Design the sliding catch that locks a relay socket to a 35 mm rail. Millimetres: x inward from the socket's end face, z up from its mounting face.
- Rail edge: x 21.8 to 22.1. Its lip, 1 or 1.5 thick, lies under a seat at z 3.5. Pushing the socket on must move the catch aside.
- Guide: slot 9 wide, open below, with side grooves 11.3 wide overall between z 1.25 and 3.5.
- Spring: 2.2 diameter, 12 long fitted, axis z 2.1. It starts on a fixed fin (x 1.4 to 3.9, 1 wide, z 1.2 to 3.5) and pushes the catch inward with 6.5 N, rising to 13 N after 2.5 of release. It is fitted from below.
- Fixed peg: x 0.2 to 1.2, 5.6 wide, down to z 2.1. It ends the release. It belongs to the housing, which goes over the guide from above only after the catch and its spring are in.
- A screwdriver at the end face pulls the catch.
- 200,000 a year; -40 to +70 °C.

Acetal slides well in a plastic guide without grease, and moulding forms the ramp, pockets and pull loop in one shot.

The slider is 8.6 mm wide with flanges of 11 mm, a free fit in the slot. Its nose reaches x 23.7, with a ramp underneath that the rail pushes aside. A wedge at the nose's root meets the lip before the catch meets its stop, so either lip thickness stays under spring load, with about 1 mm of hold. After 2.5 mm of release the nose is at 21.2, clear of the rail.

The spring lies in a trough and snaps in through a funnel in the underside. The trough's outer end meets the fin and stops the inward travel; a recess ending at x 3.7 meets the peg after 2.5 mm. A 1.3 mm groove through the nose lets the catch slide in past the fin, yet leaves shoulders for the spring. The loop stands 4.2 mm outside, with an eye of 2.4 x 6.2 mm for the screwdriver.

CAD program (CadQuery, mm):

```python
"""Rail latch."""

import math

import cadquery as cq

WALL = 1.2
DRAFT = 0.5
PLAY = 0.1
RAIL = (21.6, 57.1)
RAIL_Z = 3.5
LIP_GAP = 1.6
NOSE_WEDGE = 0.7
LATCH_W = 8.6
FLANGE_W = 11
LATCH_Z = 0.2
FLANGE_Z = 1.3
LOOP_OUT, LOOP_TOP, LOOP_BAR, LOOP_END = 4.2, 4.4, 1.5, -0.3
NOSE, NOSE_ROOT, NOSE_TIP, LATCH_TRAVEL = 2.1, 0.5, 0.15, 2.5
PEG_Z = 2.1
FIN = (1.4, 3.9)
FIN_W = 1
SPRING_D = 2.2
SPRING_FITTED = 12
SPRING_SLOT = 2
SPRING_Z, SPRING_SEAT = RAIL_Z - 3 * PLAY - SPRING_D / 2, FIN[1] + SPRING_FITTED


def block(x0, x1, width, z0, z1):
    """A rectangle extruded up or down with draft, full size at z0."""
    return (
        cq.Workplane("XY", origin=((x0 + x1) / 2, 0, z0))
        .rect(abs(x1 - x0), width)
        .extrude(z1 - z0, taper=DRAFT)
    )


def spring_slot():
    """The funnel in the latch's underside through which the spring is snapped in"""
    lips, flare = SPRING_Z - SPRING_D / 4, 12
    length = SPRING_SEAT - FIN[0]
    spread = 2 * lips * math.tan(math.radians(flare))
    return (
        cq.Workplane("XY", origin=((FIN[0] + SPRING_SEAT) / 2, 0, 0))
        .rect(length + spread, SPRING_SLOT + spread)
        .workplane(offset=lips)
        .rect(length, SPRING_SLOT)
        .loft()
    )


top, nose, root, lip = RAIL_Z - 2.5 * PLAY, RAIL[0] + NOSE, RAIL[0] + NOSE_ROOT, RAIL_Z - LIP_GAP

# Loop, slider and ramped nose, whose wedge meets the rail's edge before the latch meets its stop
outline = (
    cq.Workplane("XY", origin=(nose - LOOP_OUT, 0, LATCH_Z))
    .placeSketch(cq.Sketch().rect(2 * nose, LATCH_W).vertices().fillet(0.8))
    .extrude(LOOP_TOP, taper=DRAFT)
)
latch = (
    cq.Workplane("XZ")
    .polyline([
        (-LOOP_OUT, LATCH_Z),
        (RAIL[0] + 1.5 * PLAY, LATCH_Z),
        (nose, lip - NOSE_TIP),
        (nose, lip),
        (root + NOSE_WEDGE, lip),
        (root, top),
        (-0.5, top),
        (LOOP_BAR - LOOP_OUT, LOOP_TOP),
        (-LOOP_OUT, LOOP_TOP),
    ])
    .close()
    .extrude(LATCH_W / 2, both=True)
    .intersect(outline)
    .union(block(PLAY, RAIL[0], FLANGE_W, FLANGE_Z, top))
)
for end, bottom in ((LOOP_END, 0), (WALL + LATCH_TRAVEL, PEG_Z - 2 * PLAY)):  # the loop's eye, and the recess for the peg
    latch = latch.cut(block(LOOP_BAR - LOOP_OUT, end, LATCH_W - 2 * WALL, LOOP_TOP, bottom))

# Trough for the spring
latch = latch.cut(block(FIN[0], SPRING_SEAT, SPRING_D + 3 * PLAY, top, SPRING_Z - SPRING_D / 4))
latch = latch.cut(spring_slot())

# The groove in the latch, open through its nose, by which the base's fin reaches the spring's trough
for start, bottom in ((FIN[1], SPRING_Z - SPRING_D / 2), (RAIL[0], 0)):
    latch = latch.cut(block(start, nose + 1, FIN_W + 3 * PLAY, RAIL_Z, bottom))

result = latch
```
